- Soft end stop between an air piston and a flat cap, one at each end of the stroke.
- Datum: the piston face it lies on.
- Piston side: a 7.6 mm neck up to 0.9 mm, then an 8.4 mm bead up to 1.4 mm. The ring must stay on these without glue.
- Cap: meets the ring at 2.2 mm. The bead must not touch the cap.
- Cylinder bore: 12 mm.
- Each stop brings 0.07 J, while air pushes with up to 113 N.
- When the stroke reverses, air must get under the seated ring to the whole piston face.
- Filtered, lightly greased air, -5 to 60 °C.
- 6,000 a year.

The ring has to stretch over a bead and then take repeated blows, which suits a TPU of 95 Shore A. At 6,000 a year it is injection moulded, with the parting at the face that lies on the piston.

A 7.6 mm lip, 0.7 mm thick, snaps behind the bead with 0.2 mm to spare. Passing the bead stretches it by 8.4 / 7.6, about 11%. Above the lip the bore widens to 8.5 mm and clears the bead.

The ring is 11.2 mm across, so it has at least 0.4 mm a side in which to bulge. Standing 2.2 mm high, it can give 0.8 mm before the bead meets the cap. It is expected to use about 0.6 mm at 10 bar, which needs testing.

Four notches, 1.5 mm wide and 0.6 mm deep, let air in under the seated face.

The model, in FreeCAD:

```python
"""Cushion ring."""

import FreeCAD as App
import Part
from FreeCAD import Vector

NECK_D = 7.6
NECK_L = 0.9
GROOVE_PLAY = 0.2
CUSHION_D, CUSHION_L, CUSHION_BORE = 11.2, 2.2, 8.5  # 95 Shore A: at 10 bar it takes 0.07 J in 0.6 of its 0.8 mm of travel
NOTCHES, NOTCH_W, NOTCH_DEPTH = 4, 1.5, 0.6  # let air under a seated cushion

# Its origin is the face that lies on the piston
foot = NECK_L - GROOVE_PLAY
cushion = Part.makeCylinder(CUSHION_D / 2, CUSHION_L)
cushion = cushion.cut(Part.makeCylinder(NECK_D / 2, CUSHION_L))
cushion = cushion.cut(Part.makeCylinder(CUSHION_BORE / 2, CUSHION_L - foot, Vector(0, 0, foot)))

notch_l = CUSHION_D - CUSHION_BORE
notch = Part.makeBox(
    notch_l,
    NOTCH_W,
    NOTCH_DEPTH,
    Vector((CUSHION_D + CUSHION_BORE) / 4 - notch_l / 2, -NOTCH_W / 2, CUSHION_L - NOTCH_DEPTH),
)
for i in range(NOTCHES):
    cushion = cushion.cut(notch.rotated(Vector(0, 0, 0), Vector(0, 0, 1), i * 360 / NOTCHES))

result = cushion
Part.show(result)
```
